A robot's cable loom, 28 mm thick with larger plugs already fitted, passes through two 80 mm windows in the hollow lower arm, and each window must be closed round it after the loom is in place. From a window's centre, the machined seat is 124 mm across and has M5 threads on a 102 mm circle, 35° above and below the centre line on either side; a slit rubber grommet on the loom fits a 36 mm hole in a 4 mm panel, and a separate bracket, screwed down over one side through the same threads, takes the loom's pull. Four pieces close the two windows, so 4,000 are needed a year, indoors in oil mist.

The plugs do not pass a 36 mm hole, so the closure has to come in from both sides of the loom. I split a disc down the middle and make both halves alike: one is simply turned round to face the other.

Each half has a 60 mm outer radius, which covers the window's edge by 20 mm and stays on the seat. The straight edge stands 0.2 mm off the centre. Two halves therefore leave a 0.4 mm gap and do not jam before their screws line up. The half hole of 36 mm and the 4 mm sheet are what the grommet's groove needs.

Two 5.5 mm holes at ±35° on the 102 mm circle take the M5 screws. With the pull carried by the bracket, plain S235 is enough. The half is laser cut, tumbled so that no burr cuts the rubber, and painted.

The part in FreeCAD (millimetres):

```python
"""Harness plate. One of the two halves that close a window."""

import math

import FreeCAD as App
import Part
from FreeCAD import Vector


def ring(circle, angles):
    return [
        Vector(circle / 2 * math.cos(math.radians(angle)), circle / 2 * math.sin(math.radians(angle)), 0)
        for angle in angles
    ]


SHEET = 4
HARNESS_PLATE_DIAMETER = 120
HARNESS_PLATE_GAP = 0.4
SLIT_GROMMET_OUTSIDE = 36
HARNESS_PLATE_SCREWS_CIRCLE = 102
HARNESS_PLATE_SCREWS_ANGLES = (-35, 35)
HARNESS_PLATE_SCREWS_THREAD = 5


def half_plate(diameter, bore, gap):
    x = gap / 2
    outer = diameter / 2
    inner = bore / 2
    y_outer = math.sqrt(outer**2 - x**2)
    y_inner = math.sqrt(inner**2 - x**2)
    profile = Part.Wire([
        Part.Arc(Vector(x, -y_outer, 0), Vector(outer, 0, 0), Vector(x, y_outer, 0)).toShape(),
        Part.LineSegment(Vector(x, y_outer, 0), Vector(x, y_inner, 0)).toShape(),
        Part.Arc(Vector(x, y_inner, 0), Vector(inner, 0, 0), Vector(x, -y_inner, 0)).toShape(),
        Part.LineSegment(Vector(x, -y_inner, 0), Vector(x, -y_outer, 0)).toShape(),
    ])
    return Part.Face(profile).extrude(Vector(0, 0, SHEET))


plate = half_plate(HARNESS_PLATE_DIAMETER, SLIT_GROMMET_OUTSIDE, HARNESS_PLATE_GAP)
for place in ring(HARNESS_PLATE_SCREWS_CIRCLE, HARNESS_PLATE_SCREWS_ANGLES):
    plate = plate.cut(Part.makeCylinder(HARNESS_PLATE_SCREWS_THREAD / 2 + 0.25, SHEET, place))

result = plate
Part.show(result)
```
